A measuring table stands on four air springs. In each spring the load comes down a rod that ends in a hard 25 mm steel ball. This part takes the ball's load at the bottom of an aluminium well in the piston.

- The well has a 40 mm bore and a flat floor. The part must stay in place there.
- The ball's lowest point must be 6 mm above the floor, so that the piston hangs stable.
- The worst load is 5.9 kN, straight down.
- The piston rocks and the table sways a little in use. The ball must roll freely and find its way back to the middle.
- The well's floor must not be dented.
- Dry air, with a trace of grease at the ball. 160 parts a year.

A ball pressing on a plate makes a very small contact, and that decides the material and the shape. On a flat face a 25 mm ball under 5.9 kN gives a Hertz pressure of about 4.6 GPa. Hardened ball contacts are usually held to 4.2 GPa.

The top therefore has a shallow spherical dish of 40 mm radius. The closer fit brings the pressure down to about 3.6 GPa, and the slope leads the ball back to the middle. The dish is 1 mm deep and nearly 18 mm across, while the contact is under 2 mm wide, so the ball has room to roll.

Tool steel O1 hardens through in oil to about 60 HRC. The disc is turned, dished with a ball mill and hardened. Then its faces are ground and the dish is lapped smooth for rolling.

The disc is 7 mm thick, which leaves the required 6 mm under the dish. If the load spreads at 45° it reaches the aluminium over a circle about 14 mm wide, at roughly 40 MPa. The 39.7 mm diameter leaves 0.15 mm all round for adhesive.

The model, in FreeCAD:

```python
"""Bearing plate. The ball rolls in a lapped dish, which centres it and spreads its load."""

import FreeCAD as App
import Part
from FreeCAD import Vector

EDGE = 0.5
ANVIL_D = 39.7
ANVIL_T = 7
DISH_R = 40
DISH_DEPTH = 1


def rims(part, d):
    """The circular edges of that diameter, lowest first."""
    edges = [e for e in part.Edges if isinstance(e.Curve, Part.Circle) and abs(2 * e.Curve.Radius - d) < 0.01]
    return sorted(edges, key=lambda e: e.CenterOfMass.z)


plate = Part.makeCylinder(ANVIL_D / 2, ANVIL_T)
plate = plate.makeChamfer(EDGE, rims(plate, ANVIL_D))
plate = plate.cut(Part.makeSphere(DISH_R, Vector(0, 0, ANVIL_T - DISH_DEPTH + DISH_R)))

result = plate
Part.show(result)
```
